- Closes the back of a driven tool holder, centres the spindle's tail bearing and passes coolant on to a rear cap.
- Datum: spindle axis and the housing's rear face. Lengths count rearward.
- Housing: a seat 39 mm across and 2.5 mm deep. Coolant arrives 12 mm aside and 24 mm above the axis.
- Tail bearing: 35 mm outer ring, from -2.5 to 7.5 mm. It loads this part with 1,600 N sideways; the housing takes its thrust.
- Lip seal 20 x 26 x 4, starting at 9.75 mm.
- Cap: joint at 19 mm, 15 mm spigot reaching 3.7 mm forward. Coolant enters it 12.2 mm from the axis, in line with the housing's outlet. Pressure pushes the cap back with 400 N in its bore.
- A face seal at the cap leaks slightly. That coolant must escape without reaching the bearing.
- Room: the housing's underside is 29 mm below the axis; 64 mm wide.
- 80 bar, 300 a year.

The bearing, lip seal and cap must all run true to the spindle, so their seats and the spigot are turned in one chucking, from 42CrMo4. Milling and drilling follow.

The spigot is 2.3 mm long in a 2.5 mm seat. If it touched bottom first, the joint would stay open at its O-rings. The bearing's bore also ends 0.2 mm behind the outer ring, which leaves the thrust to the housing.

A 3 mm drilling slants inward past bearing and seal, from the housing's outlet to the cap's inlet. At the housing it starts in a pocket 7 mm across for an O-ring. There 80 bar adds 8 x 38, about 310 N, to the cap's 400 N, so the four M4 screws share about 710 N, with the most on the one nearest the pocket. The screws sit in deep counterbores over 5 mm of metal, which keeps them short.

Behind the lip seal, two 3.5 mm drains lead up and down out of a small chamber, so leakage runs off before it can build up against the lip. The body is 46 mm wide and reaches 27 mm below the axis, inside the housing's outline.

CAD program (OpenSCAD, mm):

```openscad
// Rear cover.

$fn = 96;

PLAY = 0.02;
GAP = 0.1;
EDGE = 0.5;
LEAD = 0.7;  // 30 degree lead-in for bearings and seals: its length, and what it takes of the diameter
LEAD_D = 0.8;
FINE_GLAND = 0.75;
POINT = 0.18;
REAR = 55.5;
CORNER_ANGLE = 30;
TAIL_BEARING = [15, 35, 11.75, 11, 10];
TAIL_SEAL = [20, 26, 4];
SPIGOT_D = 39;  // seat of the rear cover, round the tail bearing
SPIGOT_L = 2.5;
TAIL_X = REAR - SPIGOT_L + TAIL_BEARING[2];  // back of that bearing's cone
BACK_D = 64;
BACK_RIM = 3.5;
BACK_L = 19;
BACK_END_D = 33;
BACK_W = 46;
BACK_LOW = 27;
BACK_KNEE = 6.5;
BACK_SPIGOT_L = SPIGOT_L - 2 * GAP;  // short of its seat's floor, so that the joint face shuts on its O-rings
BACK_SCREWS = [for (x = [-16.5, 16.5], y = [-17.5, 17.5]) [x, y, BACK_L]];
BACK_SEAT = 5;
BACK_POCKET_D = 8;
CAP_SPIGOT_D = 15;
CAP_SCREWS = [for (x = [-9.5, 9.5], y = [-4.5, 4.5]) [x, y, BACK_L]];
CUP_END = TAIL_BEARING[4] - SPIGOT_L + 2 * GAP;
TAIL_SEAL_AT = TAIL_X - REAR + EDGE;
DRAIN = [22, 15];
BACK_BORE = [
    [TAIL_BEARING[1] + LEAD_D, -BACK_SPIGOT_L],
    [TAIL_BEARING[1], LEAD - BACK_SPIGOT_L],
    [TAIL_BEARING[1], CUP_END],
    [31, TAIL_SEAL_AT],
    [TAIL_SEAL[1] + LEAD_D, TAIL_SEAL_AT],
    [TAIL_SEAL[1], TAIL_SEAL_AT + LEAD],
    [TAIL_SEAL[1], TAIL_SEAL_AT + TAIL_SEAL[2]],
    [24.5, TAIL_SEAL_AT + TAIL_SEAL[2]],
    DRAIN,
    [CAP_SPIGOT_D, DRAIN[1]]
];
CROSSING = [12, 24, 0];  // where coolant passes into the rear cover
CROSSING_GLAND_D = 7;
CAP_WAY = CROSSING / norm(CROSSING);
CAP_CROSSING = 12.2 * CAP_WAY;  // and on into the cap
FEED_FROM = CROSSING + [0, 0, FINE_GLAND];
FEED_TO = CAP_CROSSING + [0, 0, BACK_L];
FEED = FEED_TO - FEED_FROM;

spigot = SPIGOT_D - PLAY;
end = BACK_W / 2 - (BACK_L - BACK_KNEE) * tan(CORNER_ANGLE);

// Revolves an outline of [diameter, z] about the z axis.
module spun(points) {
    rotate_extrude($fn = 240)
        polygon([for (p = points) [p[0] / 2, p[1]]]);
}

// Sinks a group of holes, with their points; wide is the [diameter, depth] of a counterbore or thread.
module drill(places, along, d, depth, wide = [0, 0]) {
    for (place = places)
        translate(place)
            rotate([0, acos(along[2] / norm(along)), atan2(along[1], along[0])]) {
                rotate_extrude()
                    polygon([[0, -d], [d / 2, -d], [d / 2, depth], [0, depth + POINT * d]]);
                if (wide[0] > 0)
                    translate([0, 0, -d])
                        cylinder(d = wide[0], h = wide[1] + d);
            }
}

module body() {
    intersection() {
        spun(concat(BACK_BORE, [
            [CAP_SPIGOT_D, BACK_L],
            [BACK_END_D, BACK_L],
            [BACK_D, BACK_RIM],
            [BACK_D, 0],
            [spigot, 0],
            [spigot, -BACK_SPIGOT_L]
        ]));
        translate([0, BACK_D - BACK_LOW, 0])
            rotate([90, 0, 0])
                linear_extrude(BACK_D)
                    polygon([
                        [BACK_W / 2, -BACK_SPIGOT_L],
                        [BACK_W / 2, BACK_KNEE],
                        [end, BACK_L],
                        [-end, BACK_L],
                        [-BACK_W / 2, BACK_KNEE],
                        [-BACK_W / 2, -BACK_SPIGOT_L]
                    ]);
    }
}

difference() {
    body();

    // coolant gland
    translate(CROSSING)
        cylinder(d = CROSSING_GLAND_D, h = 2 * FINE_GLAND, center = true);

    // cover screws
    drill(BACK_SCREWS, [0, 0, -1], 4.5, BACK_L + 0.5, [BACK_POCKET_D, BACK_L - BACK_SEAT]);

    // cap screw threads
    drill(CAP_SCREWS, [0, 0, -1], 2.5, 6, [3, 5.2]);

    // side hole
    drill([[-BACK_W / 2, 0, 3.8]], [1, 0, 0], 2, 2);

    // coolant feed
    drill([FEED_FROM - 1.5 * FEED / norm(FEED)], FEED, 3, norm(FEED) + 3);

    // drains
    for (s = [-1, 1])
        drill([[0, s * 22, DRAIN[1] + 1]], [0, -s, 0], 3.5, 16);
}
```
